At the large joints of a robot arm a thin PTFE ring slides on the next link's face and keeps out dust and hosed water. Something soft has to sit behind that ring, press it on all round and close the path past it. That is your part.

It lies between a flat aluminium face and the back of the PTFE ring, which are 2.0 mm apart once the joint is closed. Inside it is a fixed guide of Ø134.7. The PTFE ring measures 135 inside and 146 outside, and a rubber band runs round it at Ø146. The ring is held by that band, so your part sees no rotation, only its squeeze and a little run-out of the turning face.

It may be stuck to the aluminium face. Two per arm, 200 a year.

The part has to be a spring and a seal at once. Closed-cell EPDM foam does both: it pushes evenly round the whole ring and does not soak up water.

I start from 3 mm sheet. In the 2 mm gap it is squeezed by a third, which leaves 1 mm of spring travel to follow a face that runs out a little.

The bore is 135, so it slips over the 134.7 guide and is centred by it. The ring is 5 wide, which brings the outside to 145 and leaves 0.5 all round inside the band for the foam to spread as it is pressed. It has flat faces and square edges, so a plain cutter makes it from sheet, and nothing else needs doing to it.

The part in CadQuery (millimetres):

```python
"""Shoulder seam foam."""

import cadquery as cq

SEAM_FOAM, SEAM_FOAM_W = 3, 5

neck_d = 146
foam_bore = neck_d - 1 - 2 * SEAM_FOAM_W

result = (
    cq.Workplane("XY")
    .circle(foam_bore / 2 + SEAM_FOAM_W)
    .circle(foam_bore / 2)
    .extrude(SEAM_FOAM)
)
```
